An 80 kg battery slides rearward into a tractor's nose, where nobody can reach its back edge. Something must already be there to hold that edge down.

The battery's rear foot is a plate 8 mm thick that slides over a steel crossbar. It has three slots, 18 mm wide and open to the rear, at the centreline and 220 mm to each side. The crossbar is 15 mm thick, with an M10 thread under the closed end of each slot when the battery is home. Bolts in front, which can be reached, fix the battery fore and aft.

Allow for jolts of 3 g; shared out, that is about 400 N upward at each slot. The battery must still slide out after years of dirt and damp. Ninety pieces a year.

A bolt with a washer would either clamp the foot or rattle loose. So the keeper is a headed bush that the M10 bolt clamps hard to the crossbar, while the foot stays free beneath the head.

The stem is 16 mm across in an 18 mm slot, 1 mm clear on each side. It is 8.5 mm high, which leaves 0.5 mm above the 8 mm foot: enough to slide, too little to knock much. The head is 28 mm across and 5 mm thick, so it laps the slot by 5 mm on either side. A 1 mm chamfer round its lower edge leads the foot in.

At 400 N the stress is negligible; the bolt's clamp is what loads the keeper. The stem stands on a ring 15 mm across outside its chamfer and 11 mm inside, 82 mm². An M10 bolt of class 8.8 at its usual 50 N m pulls about 25 kN, which would put 305 MPa on that ring and crush S235, which yields at 235 MPa. So tighten the bolt to 25 N m only, with thread locker: about 12.5 kN and 150 MPa, still some thirty times the jolt. At that torque plain S235 will do. Each piece is turned from bar and drilled 11 mm for the bolt, which needs no tooling. Zinc plating keeps rust from closing the half millimetre of play.

CAD program (FreeCAD, mm):

```python
"""Pack keeper."""

import FreeCAD as App
import Part
from FreeCAD import Vector

EDGE = 0.5  # chamfer on turned corners that name no other
PACK_FOOT_T = 8
KEEPER_D, KEEPER_GAP, KEEPER_H = 16, PACK_FOOT_T + 0.5, 13.5
KEEPER = [(5.5, 0, 0), (KEEPER_D / 2, 0), (KEEPER_D / 2, KEEPER_GAP), (14, KEEPER_GAP, 1), (14, KEEPER_H), (5.5, KEEPER_H, 0)]


def broken(profile):
    """The half section with its outside corners chamfered."""
    points = []
    for before, here, after in zip(profile[-1:] + profile, profile, profile[1:] + profile[:1]):
        p = Vector(here[0], 0, here[1])
        back = (Vector(before[0], 0, before[1]) - p).normalize()
        on = (Vector(after[0], 0, after[1]) - p).normalize()
        size = here[2] if len(here) > 2 else EDGE * (p.x > 0 and back.cross(on).y > 0.99)
        points += [p + back * size, p + on * size] if size else [p]
    return points


def half_section(profile):
    """A face to revolve about Z."""
    points = broken(profile)
    return Part.Face(Part.makePolygon(points + points[:1]))


result = half_section(KEEPER).revolve(Vector(0, 0, 0), Vector(0, 0, 1), 360)
Part.show(result)
```
